A drag chain feeds a carriage that runs along a floor track. It needs a smooth bed with sides, so that it cannot wander into the track's beams. The track comes in sections 2,023 long, and each gets its own length of bed.

Every section has two steel cross bars, 100 wide, 700 either side of its middle, with their tops 15 above the floor. The beams' inner faces are 200 apart. The chain's centreline lies 20 to one side of the middle between them. Chain and cables need 80 x 30 inside and weigh about 2 kg/m. The carriage's underside passes 115 above the floor. Soil dust collects here. Fifty a year.

Standard steel channel already has the needed shape, so the part is a saw cut: 100 wide, 40 high, 3 thick, open at the top. Inside it offers 94 x 37 for the chain. Centred 20 off the middle, it stays 30 from the nearer beam, and its rims lie 60 under the carriage.

The length is 2,003, which leaves 20 between neighbouring sections, so that these never touch before the beams are joined.

It is welded to the two cross bars and coated with them. Between the bars it spans 1,400. With the chain and its own weight, 6 kg/m, it sags about 0.2 mm, so it needs no further support. The flat floor and open top let dust be vacuumed out.

CAD program (build123d, mm):

```python
"""Cable trough. Its origin is the middle of its underside, which lies 15 above the floor and 20 to one side of the middle between the beams; x runs along the track."""

import math
from build123d import *

CUT = Mode.SUBTRACT
TRACK_MODULE = 2
SECTION_TEETH = 322
SECTION_L = math.pi * TRACK_MODULE * SECTION_TEETH  # a track section's length: a whole number of teeth of the drive's rack, which lies along the track, so that their pitch runs on over each joint
TROUGH_W = 100
TROUGH_H = 40
TROUGH_T = 3


def block(x0, x1, y0, y1, z0, z1, mode=Mode.ADD):
    with Locations((x0, y0, z0)):
        Box(x1 - x0, y1 - y0, z1 - z0, align=Align.MIN, mode=mode)


with BuildPart() as trough:
    half = SECTION_L / 2 - 10
    block(-half, half, -TROUGH_W / 2, TROUGH_W / 2, 0, TROUGH_H)
    block(-half, half, TROUGH_T - TROUGH_W / 2, TROUGH_W / 2 - TROUGH_T, TROUGH_T, TROUGH_H, CUT)

result = trough.part
```
